We need the piece that ends a platform leg's sliding rod and hinges it to the joint above. It must be set to any angle about the rod, then locked. Yearly need: 240.

All lengths run from the hinge pin's axis.

- The rod ends at 105 mm. It has an outside thread M64 × 2 over its last 55 mm, which a 22 mm thick lock collar must share.
- The hinge pin is 30 mm h6 and grips 72 mm between its head and its nut's shoulder.
- The joint's tongue measures 41.0 mm over its washers and has a 36 mm radius round the pin. It swings from 37 to 100 degrees off the rod's line.

Service load is 20.4 kN, push or pull, along the rod. A runaway may once bring 84 kN of push or 73 kN of pull. Indoors.

Free setting about the rod calls for a thread, not a bolted flange. The blank is 42CrMo4 bar, turned and threaded first, then slotted and bored for the pin.

- **Thread:** M64 × 2 from the end face at 135 mm. The rod enters by 30 mm, and the collar then ends at 157 mm, within the rod's thread at 160.
- **Bore:** its floor lies at 93 mm, so the rod never bottoms and the collar does the locking. 35 mm of solid steel remains before the slot.
- **Body:** 82 mm across. At the thread's relief 1,960 mm² remains, which a pull of 73 kN loads to 37 MPa.
- **Hinge end:** a 41.2 mm slot gives 0.2 mm of play, with a flared mouth to lead the washers in. Flats 72 mm apart suit the pin and leave cheeks of 15.4 mm. Beside the pin's bore they are the fork's weakest section: 860 mm² in all, which the 73 kN pull loads to 85 MPa, still far below the steel's yield.

The part in OpenSCAD (millimetres):

```openscad
// Upper fork.

$fn = 180;

eps = 0.01;

PIN_D = 30;
FORK_D = 82;
FORK_FLATS = 72;
FORK_GAP = 41.2;
FORK_THROAT = 58;
FORK_FLAT_END = 36;
FORK_RADIUS = 12;
FORK_FLARE = 3;  // the slot's lead-in
FORK_FLARE_AT = -30;
ROD_END = 105;
ROD_M = 64;
ROD_PITCH = 2;
FORK_NOSE = [for (a = [-90 : 2 : 0]) FORK_D / 2 * [cos(a), sin(a)]];
UPPER_FORK_L = 135;
UPPER_FORK = concat(FORK_NOSE, [
    [FORK_D / 2, UPPER_FORK_L - 1],
    [FORK_D / 2 - 1, UPPER_FORK_L],
    [ROD_M / 2 + 0.5, UPPER_FORK_L],
    [ROD_M / 2, UPPER_FORK_L - 0.5],
    [ROD_M / 2, ROD_END - 3],
    [(ROD_M + 1) / 2, ROD_END - 3],
    [(ROD_M + 1) / 2, ROD_END - 9],
    [(ROD_M - ROD_PITCH) / 2, ROD_END - 9],
    [(ROD_M - ROD_PITCH) / 2, ROD_END - 12],
    [0, ROD_END - 12]
]);

// Rounded rectangle, centred on x, with its top edge at y = 0.
module slot_section() {
    translate([-FORK_GAP / 2, -2 * FORK_D])
        offset(r = FORK_RADIUS)
            offset(delta = -FORK_RADIUS)
                square([FORK_GAP, 2 * FORK_D]);
}

// The slot between the cheeks, its lead-in and the flats outside.
module fork_section() {
    translate([0, FORK_THROAT]) slot_section();
    for (side = [-1, 1])
        translate([side * (FORK_FLATS + FORK_GAP) / 2, FORK_FLAT_END]) slot_section();
    polygon([
        [-FORK_GAP / 2 - FORK_FLARE, -FORK_D / 2],
        [FORK_GAP / 2 + FORK_FLARE, -FORK_D / 2],
        [FORK_GAP / 2, FORK_FLARE_AT],
        [-FORK_GAP / 2, FORK_FLARE_AT]
    ]);
}

// Pin bore through both cheeks, chamfered at the flats.
module pin_bore() {
    sink = PIN_D + 2;
    rotate([90, 0, 0])
        cylinder(d = PIN_D, h = FORK_FLATS + 2 * eps, center = true);
    for (side = [-1, 1])
        translate([0, side * (FORK_FLATS / 2 + eps), 0])
            rotate([side * 90, 0, 0])
                cylinder(r1 = sink / 2 + eps, r2 = 0, h = sink / 2 + eps);
}

difference() {
    rotate_extrude() polygon(UPPER_FORK);
    rotate([90, 0, 90])
        linear_extrude(height = 2 * FORK_D, center = true)
            fork_section();
    pin_bore();
}
```
